Every wheel of a small four-wheel-drive racing car gets its torque through a loose shaft between two cups, one on the differential and one on the wheel's axle. Annual need: 12,000.

Measured from the outer joint's centre, the inner joint's centre is at 34 mm. Both cups have a 5.1 mm bore with slots on two sides, which drive a Ø2 x 8 steel pin across the shaft at each centre. The outer cup is closed 2.7 beyond its centre. Toward the shaft its bore keeps 5.1 until 1.35 from the centre, then widens to 7 at 2.3.

The shaft swings up to 35° to the outer cup at full steering lock, and up to 10° at the inner one, where it also slides. Torque reaches 0.24 N m at motor stall, at up to 2,100 rpm. Grease is thin and dust gets in.

The shaft must tilt, slide and still carry torque, so it has a 5 mm ball at each end to centre it in the cups, and the cross pins do the driving.

The neck's size lies between two limits. At 35° a neck of 2.4 reaches 2.4 from the cup's axis where the bore is 2.55 in radius; a neck of 2.8 would touch. In torsion 2.4 gives 16 × 240/(π × 2.4³) = 88 MPa at stall, which this steel bears.

It is turned in one piece from free-cutting bar, working from the tip toward the collet so that the thin neck always lies beside full bar. Coves of 0.5 radius ease the step from neck to ball. The balls are cut flat 2.2 beyond their centres, 0.5 short of the outer cup's end. The cross holes are reamed to 1.98, so the pins press in, and the steel is blackened.

CAD program (CadQuery, mm):

```python
"""Half shaft."""

import math
import cadquery as cq

LEAD = 0.3  # lead-in chamfers
HALF_SHAFT = 34
DRIVE_BALL = 5


def ball_neck(d, neck, below, top, cove=0.5):
    """A ball, cut flat at top, on a neck of that radius which ends below it; the cove is R0.5."""
    r = d / 2
    tip = (math.sqrt(r ** 2 - top ** 2), top)
    # the cove's centre, and where it meets the ball
    cx, cz = neck + cove, -math.sqrt((r + cove) ** 2 - (neck + cove) ** 2)
    throat = (cx * r / (r + cove), cz * r / (r + cove))
    return (
        cq.Workplane("XZ")
        .moveTo(*tip)
        .threePointArc((r, 0), throat)
        .tangentArcPoint((neck, cz), relative=False)
        .lineTo(neck, -below)
        .lineTo(0, -below)
        .lineTo(0, top)
        .close()
        .revolve(360, (0, 0), (0, 1))
    )


half = ball_neck(DRIVE_BALL, 1.2, HALF_SHAFT / 2, 2.2)
shaft = half.mirror("XY").union(half.translate((0, 0, HALF_SHAFT)))

for z in (0, HALF_SHAFT):
    bore = cq.Workplane("YZ", origin=(-3, 0, z)).circle(1.98 / 2).extrude(6)
    lead_in = cq.Solid.makeCone(
        1.98 / 2 + 2 * LEAD,
        1.98 / 2,
        2 * LEAD,
        cq.Vector(-DRIVE_BALL / 2, 0, z),
        cq.Vector(1, 0, 0),
    )
    shaft = shaft.cut(bore).cut(cq.Workplane(obj=lead_in))

result = shaft
```
